Inside a robot's wrist joint, this part separates the greased gear from the motor and carries the motor shaft's front bearing. Datum: the gear ring's rear face, plus toward the motor.

- Gear ring: 84 mm outside, 51 mm opening. Sixteen M3 screws on a 76 mm circle pass through it and this part into a housing ledge, which is cut to suit this part.
- Housing bore: 84.03 mm.
- The gear's rotating cam ends at -2 mm.
- Bearing 25 x 37 x 7, against a shaft collar at +11 mm; a spring pushes the shaft toward the gear.
- Shaft seal 24 x 31 x 4, on the gear's side of the bearing.
- Motor winding: begins at +8 mm, 47 mm inside diameter.
- Torque through the screwed stack: 115 N m, by friction.
- 900 a year.

Bearing, seal and outside must share one axis, so the plate is turned from 6061-T6. No screw head bears on it, and that alloy is strong enough.

The disc is 84 mm across and 4 mm thick. Sixteen M3 at about 2.7 kN, less a sixth for scatter, carry 16 x 2.2 kN x 0.15 x 38 mm, about 200 N m, against 115.

On the motor's side a hub 43 mm across holds the bearing, 2 mm inside the winding. On the gear's side the seal's boss stands 1.5 mm proud, which leaves 0.5 mm to the cam. Between seal and bearing is a 1.5 mm web, whose 29.4 mm opening keeps it off the bearing's inner ring.

A face groove for a 60 x 1.5 O-ring lies outside the gear ring's opening and stops grease from creeping to the screws.

The part in CadQuery (millimetres):

```python
"""Small front plate. z = 0 is the joint's centre: the brief's datum, the gear ring's rear face, lies at z = -22, and +z points toward the motor."""

import cadquery as cq

LEAD = 0.5  # lead-in chamfer
TIGHT = 0.01
PLATE_THICK, BEARING_WIDTH = 4, 7
SEAL_WIDTH = 4
SEAL_BOSS = 1.5
CORD, FACE_GROOVE = 1.5, (2, 1.1)  # an O-ring's cord; its groove's width and depth
CLEAR = {3: 3.4, 4: 4.5, 5: 5.5, 6: 6.6, 8: 9}

gear_r, gear_back, gear_circle, gear_screw, gear_screws = 42, -22, 38, (3, 45), 16  # strain wave gear set size 20
face_ring = 60
bearing_bore = 25  # bearing 6805

journal_r = bearing_bore / 2
bearing_r = journal_r + 6
hub_r = bearing_r + 3
drive_r = journal_r - 0.5
seal_r = drive_r + 3.5

# A web parts the seal's pocket from the bearing, and touches only its outer ring.
boss, web = seal_r + 2.5, seal_r - 0.8

middle, (width, depth) = (face_ring + CORD) / 2, FACE_GROOVE
groove = (
    cq.Workplane("XY", origin=(0, 0, gear_back))
    .circle(middle + width / 2)
    .circle(middle - width / 2)
    .extrude(depth)
)

result = (
    cq.Workplane("XY", origin=(0, 0, gear_back))
    .circle(gear_r)
    .extrude(PLATE_THICK)
    .faces("|Z").edges().chamfer(LEAD)
    # gear screws
    .faces(">Z").workplane()
    .polarArray(gear_circle, 0, 360, gear_screws)
    .hole(CLEAR[gear_screw[0]])
    # bearing hub and seal boss
    .faces(">Z").workplane().circle(hub_r).extrude(BEARING_WIDTH)
    .faces("<Z").workplane().circle(boss).extrude(SEAL_BOSS)
    # bearing seat, then the seal's pocket and the web's bore
    .faces(">Z").workplane().hole(2 * (bearing_r + TIGHT), BEARING_WIDTH)
    .faces("<Z").workplane().cboreHole(2 * web, 2 * seal_r, SEAL_WIDTH)
    .faces("<Z or >Z").edges().chamfer(LEAD)
    .cut(groove)
)
```
